The lid over a pump's air valve needs a flat seal against the housing. Air at up to 8 bar fills the pocket beneath. The lid's six small screws also hold that air, so the seal may take only a little of their force.

- Lid and housing stop 1 mm apart, metal on metal.
- Space for the seal, half outline (x, y) in mm, symmetrical about x = 0: (24.7, −23.3), (24.7, 3), (31.3, 4.8), (31.3, 53.5), (23, 53.5), (23, 62.3). The lid's pad is rounded to 4 mm at (23, 53.5).
- Pocket opening in the housing, same datum: (21.5, −19.5), (21.5, 6.5), (27.3, 6.5), (27.3, 46), (17, 58.5).
- Both faces are aluminium, one of them as cast.
- Unoiled, damp air, up to 60 °C.
- It should come out whole when the lid is lifted.
- 5,000 a year.

A solid rubber sheet squeezed by a third would push back hard on six small screws. Closed-cell polyethylene foam gives way instead, and still fills the roughness of a cast face. It must be a dense, cross-linked grade, 350 kg/m³, as air at 8 bar would crush a light one. A sheet 1.5 mm thick in the 1 mm gap is squeezed 33%. Its push is estimated at 2 kN in all, still to be tested along with its set at 60 °C.

The piece is flat, so a steel-rule die cuts it from sheet in one stroke. Such a die needs webs of about 3 mm, and the narrowest places, beside the front of the pocket and at the back corners, are about that.

The outside is 0.3 mm smaller all round than the space, so it drops in without buckling. The opening follows the pocket and overhangs its sides by 0.3 mm.

The part in FreeCAD (millimetres):

```python
"""Valve cover gasket."""

import FreeCAD as App
import Part
from FreeCAD import Vector

FOAM = 1.5
LID_X = 32.5
LID_FRONT = -24.5
LID_BACK = 63.5
LID_LIP = 1.2
FRONT_PAD_X, FRONT_PAD_Y, BACK_PAD_X, BACK_PAD_Y, GASKET_PLAY = 24.7, 3, 23, 53.5, 0.3  # inner corners of the pads under the lid's screws, and the gasket's play inside them
POCKET_X, PILOT_POCKET_X = 27.3, 21.5
POCKET = [(PILOT_POCKET_X, -19.5, 3), (PILOT_POCKET_X, 6.5, 2), (POCKET_X, 6.5, 2.5), (POCKET_X, 46, 3), (17, 58.5, 3)]


def outline(corners):
    """A plate of foam through corners (u, v, radius)."""
    points = [Vector(u, v, 0) for u, v, radius in corners]
    plate = Part.Face(Part.makePolygon(points + points[:1])).extrude(Vector(0, 0, FOAM))
    for u, v, radius in corners:
        middle = Vector(u, v, FOAM / 2)
        edges = [edge for edge in plate.Edges if edge.CenterOfMass.distanceToPoint(middle) < 1e-4]
        plate = plate.makeFillet(radius, edges)
    return plate


def both_sides(corners):
    return corners + [(-u, *rest) for u, *rest in corners[::-1]]


def gasket_seat():
    """What the valve cover's lip and pads fence in; they bear on the housing, and the pads take the screws' load."""
    side, front, back = LID_X - LID_LIP, LID_FRONT + LID_LIP, LID_BACK - LID_LIP
    corners = [(FRONT_PAD_X, front, 1), (FRONT_PAD_X, FRONT_PAD_Y, 0.5), (side, FRONT_PAD_Y + 1.8, 1), (side, BACK_PAD_Y, 1), (BACK_PAD_X, BACK_PAD_Y, 4), (BACK_PAD_X, back, 1)]
    return outline(both_sides(corners))


bottom = min(gasket_seat().Faces, key=lambda face: face.CenterOfMass.z)
rim = bottom.OuterWire.makeOffset2D(-GASKET_PLAY)
gasket = Part.Face(rim).extrude(Vector(0, 0, FOAM))
gasket = gasket.cut(outline(both_sides([(u - 0.3, *rest) for u, *rest in POCKET])))

result = gasket
Part.show(result)
```
